The rear half of a spill tray carries 64 one-litre bottles of dye, 16 N each, in eight columns at 110 mm pitch. It lies on five bars, 15.9 mm wide and 220 mm apart, the outer ones 440 mm from the middle; magnet rotors spin between them, 1.4 mm under the sheet. It runs 1,005 mm back from the edge where it is joined to the front half, and a cable trough passes 27 mm above its underside along one side. From that front edge and the middle line, three M5 screws pass at 770 mm (-220, 0 and 220), a wash vessel's 16 mm stem at (-370, 915) and a drain neck of 16.3 mm at (110, 945). It is rinsed often. Fifteen a year.

The tray must stay flat enough over the rotors and thin enough for their magnets to reach through. Stainless sheet of 1.52 mm does both, if it is 304: a magnetic grade such as 430 would short the magnets' field. Two bottles stand in each 220 mm bay, and a 110 mm strip under them sags by less than 0.8 mm, within the 1.4 mm.

Three edges are bent up 20 mm, which passes under the trough with 7 mm to spare. The front edge stays flat for a butt weld to the other half, so liquid crosses it freely. A width of 937 mm takes in all eight columns and overhangs the outer bars by only 20 mm.

Laser and brake need no special tool. The corners are welded up afterwards to hold liquid. The holes for stem and drain are 16.5 mm, a close fit for sealing and welding, and the screw holes are 5.5 mm. These lie under the liquid too, so their screws are bedded in sealant. The piece is too big to tumble, so its cut edges are broken by hand.

CAD program (build123d, mm):

```python
"""Deck. Its front edge lies at y = 715, its middle line at x = 0 and its underside at z = 0."""

import math
from build123d import *

PANEL = 1.52
EDGE_BREAK = 0.2  # on cut edges that a hand meets, where the piece is too long for the tumbler
PITCH = 110
ROWS = 15
TRAY_L = 930
ROW_Y = [j * PITCH for j in range(ROWS)]
DECK_Y1 = 1720
DECK_W = TRAY_L + 7
DECK_RIM = 20
DECK_SEAM = ROW_Y[6] + PITCH / 2  # the front edge: the tray is folded in two lengths that are butt-welded here
BAR_X = [k * 2 * PITCH for k in range(-2, 3)]
LOCATOR_SCREW_Y = (55, 1485)
WASH_AT = (-370, ROW_Y[-1] + 90)
OUTLET_AT = [(PITCH, PITCH / 2), (PITCH, 1660)]
THREAD = {3: (0.5, 3.4, 5.5, 2.5), 4: (0.7, 4.5, 7, 3), 5: (0.8, 5.5, 8.5, 4), 6: (1, 6.6, 10, 5), 8: (1.25, 9, 13, 6)}
WAYS = {"+X": (1, 0, 0), "-X": (-1, 0, 0), "+Y": (0, 1, 0), "-Y": (0, -1, 0), "+Z": (0, 0, 1), "-Z": (0, 0, -1)}
DOWN = (Align.CENTER, Align.CENTER, Align.MAX)
CUT = Mode.SUBTRACT


def at(x=0, y=0, z=0, up="+Z", along=None):
    """A place whose z axis points the way up, and whose x axis the way along."""
    return Plane((x, y, z), WAYS[along or ("+Y" if up[1] == "X" else "+X")], WAYS[up]).location


def slab(x0, x1, y0, y1, z0, z1, mode=Mode.ADD):
    with Locations(((x0 + x1) / 2, (y0 + y1) / 2, (z0 + z1) / 2)):
        Box(abs(x1 - x0), abs(y1 - y0), abs(z1 - z0), mode=mode)


def drill(places, d, depth):
    with Locations(*places):
        Cylinder(d / 2, depth, align=DOWN, mode=CUT)


def clear(places, m, depth):
    drill(places, THREAD[m][1], depth)


def pan(x0, x1, y0, y1, t, left=0, right=0, front=0, rear=0, way=1):
    """Folded sheet by its outer sizes: a floor at z = 0 and walls of these heights, bent up (way 1) or down, inner radius t."""
    a, b, c, d = x0 + 2 * t * bool(left), x1 - 2 * t * bool(right), y0 + 2 * t * bool(front), y1 - 2 * t * bool(rear)
    slab(a, b, c, d, 0, way * t)
    for height, start, out, run in ((left, (a, c), "-X", (0, d - c)), (right, (b, c), "+X", (0, d - c)), (front, (a, c), "-Y", (b - a, 0)), (rear, (a, d), "+Y", (b - a, 0))):
        if height:
            with BuildSketch(Plane(start, WAYS[out], Vector(WAYS[out]).cross(Vector(0, 0, way)))) as wall:
                with BuildLine():
                    RadiusArc((0, 0), (2 * t, 2 * t), -2 * t)
                    Polyline((2 * t, 2 * t), (2 * t, height), (t, height), (t, 2 * t))
                    RadiusArc((t, 2 * t), (0, t), t)
                    Line((0, t), (0, 0))
                make_face()
            extrude(wall.sketch, amount=Vector(run).length, dir=Vector(run).normalized())


def break_edges(sheet, t, size):
    """Chamfers both sides of a sheet's cut outline, before it has holes. Where two walls meet, the break stops short of their bends."""
    if not size:
        return
    across = lambda edge: math.isclose(edge.length, t, abs_tol=0.001)
    cut = [face for face in sheet.faces() if any(map(across, face.edges()))]
    bent = [face for face in cut if face.edges().filter_by(GeomType.CIRCLE)]
    corners = [face for face in bent if any(face != other and face.distance_to(other) < 0.001 for other in bent)]
    chamfer([edge for face in cut if face not in corners for edge in face.edges() if not across(edge)], size)
    for edge in (edge for face in corners for edge in face.edges().filter_by(Axis.Z) if not across(edge)):
        with Locations(edge.center()):
            Box(size * 2 ** 0.5, size * 2 ** 0.5, edge.length, rotation=(0, 0, 45), mode=CUT)


LOCATOR_SCREWS = [(x, y) for x in BAR_X[1:-1] for y in LOCATOR_SCREW_Y]
edge_break = EDGE_BREAK

with BuildPart() as deck:
    pan(-DECK_W / 2, DECK_W / 2, DECK_SEAM, DECK_Y1, PANEL, left=DECK_RIM, right=DECK_RIM, rear=DECK_RIM)
    break_edges(deck, PANEL, edge_break)
    clear([at(x, y, PANEL) for x, y in LOCATOR_SCREWS if y > DECK_SEAM], 5, PANEL)
    drill([at(*WASH_AT, PANEL), at(*OUTLET_AT[1], PANEL)], 16.5, PANEL)

result = deck.part
```
